Our robot backs onto a dock whose two sprung pads press on metal contacts in its rear wall. Please design the contact: two a robot, 60 a year.

The pads sit 60 mm apart and 73 mm above the floor, and the robot may stop a few millimetres off. Each contact carries 5 A at 29.4 V, behind a 7 A fuse.

It sits in a printed nylon boss, 18 mm across and 10 mm deep from the outer face to the inner; the hole through it can take whatever shape you like. Inside, an M4 ring terminal for 1 mm² wire has to be clamped and stay tight for years, though nylon creeps. Someone will tighten it with one spanner from inside, with no way to hold the outside. There is 20 mm of free depth behind the boss.

Creep decides the shape: if the nut squeezed the nylon, the joint would slacken and heat up. So the 8 mm shank is 10.6 mm long, just longer than the boss, and ends in a shoulder. The nut clamps washer and terminal against that shoulder, metal on metal, and the contact keeps 0.6 mm of play in the plastic.

The play is that large because printed nylon can come out 0.3 mm too deep. With a 10.2 mm shank the shoulder would then lie 0.1 mm below the boss's inner face, and the nut would squeeze the nylon after all. The 10.6 mm shank still has 0.3 mm of play on a boss 10.3 mm deep.

The head is 14 mm across and 2 mm thick, with a 0.8 mm chamfer, so a pad still lands on it when the robot stops a little off.

Two flats, 6 mm apart on the inner 4.4 mm of the shank, fit a keyed hole and stop the contact turning while the nut is tightened. The M4 stud behind is 10 mm long, enough for washers, terminal and lock nut. A relief groove lets the nut's washer sit flat on the shoulder.

It is turned from C360 brass, which conducts and cuts well, and nickel-plated against tarnish.

The model, in CadQuery:

```python
"""Charging contact. Z is 0 on the boss's outer face, under the head, and points out of the robot's rear."""

import cadquery as cq

CONTACT_SEAT = 10
CONTACT_D = 14
SHANK_D, SHANK_FLATS, FLATS_L, SHANK_PLAY, CONTACT_THREAD = 8, 6, 4.4, 0.6, 10  # the flats keep a contact from turning, and its shoulder takes the nut's pull, even on a boss printed 0.3 too deep

SIDES = (-1, 1)
SHANK_L = CONTACT_SEAT + SHANK_PLAY


def shank_flats():
    """What the two flats take off the inner end of a charging contact's shank."""
    return (
        cq.Workplane("XY", origin=(0, 0, -SHANK_L))
        .pushPoints([(0, s * (SHANK_FLATS + SHANK_D) / 2) for s in SIDES])
        .rect(2 * SHANK_D, SHANK_D)
        .extrude(FLATS_L)
    )


CONTACT_STUD = SHANK_L + CONTACT_THREAD
CONTACT = [(0, -CONTACT_STUD), (4, -CONTACT_STUD), (4, -SHANK_L - 1.5), (3, -SHANK_L - 1.5), (3, -SHANK_L), (SHANK_D, -SHANK_L), (SHANK_D, 0), (CONTACT_D, 0), (CONTACT_D, 2), (0, 2)]

contact = (
    cq.Workplane("XZ")
    .polyline([(d / 2, z) for d, z in CONTACT])
    .close()
    .revolve(360, (0, 0, 0), (0, 1, 0))
    .faces("<Z").edges().chamfer(0.5)
    .faces(">Z").edges().chamfer(0.8)
    .cut(shank_flats())
)

result = contact
```
